An operator presses this key cap with a gloved finger to move through the menu of a process chiller. All heights are from the front panel's outer face.

- The panel is 1.2 mm thick, with a 0.5 mm film on its face. Both have an opening of 14 × 23 mm with 2 mm corner radii.
- A tact switch stands behind the opening's centre. Its plunger, 3.5 mm across, ends 4.2 mm behind the panel's outer face. It needs 2 N and moves 0.25 mm.
- The cap must not fall out, hold the switch down or jam when pressed off centre.
- Neighbouring keys leave at least 18 × 27 mm behind the panel.
- It should be blue. Yearly need: 400.

With no room for screws or clips, the cap is held between panel and switch. It is a plain stepped block, printed in blue PA12. For 400 a year a mould would not pay.

The front step is 13.4 × 22.4 mm, which leaves 0.3 mm all round in the opening, and it stands 0.5 mm proud of the film so that a glove can feel it. Behind the panel a brim of 16 × 25 mm reaches 1 mm past the opening on every side and keeps the cap in.

The brim is 2.5 mm thick. Its back meets the plunger at 4.2 mm, and its front stops 0.5 mm short of the panel. That gap keeps errors in panel, posts and print from holding the switch down. If the cap is pressed at one end it tips until the far brim meets the panel, and then still works the switch.

The part in OpenSCAD (millimetres):

```openscad
// Cursor key.

$fn = 96;

SKIN = 1.2;
FILM = 0.5;
CURSOR_KEY = [14, 23];
KEY_POST = 8;
SWITCH_H = 5;
KEY_PLAY = 0.5;  // between a cap's brim and the panel, so that no tolerance holds a switch down

eps = 0.01;

function grown(size, by) = [size[0] + by, size[1] + by];

// A rectangle with round corners, from one height to another.
module pad(size, r, zs)
    translate([0, 0, zs[0]])
        linear_extrude(zs[1] - zs[0])
            offset(r)
                square(grown(size, -2 * r), center = true);

size = CURSOR_KEY;

union() {
    pad(grown(size, -0.6), 1.7, [-SKIN - KEY_PLAY - eps, FILM + 0.5]);
    pad(grown(size, 2), 2, [-SKIN - KEY_POST + SWITCH_H, -SKIN - KEY_PLAY]);
}
```
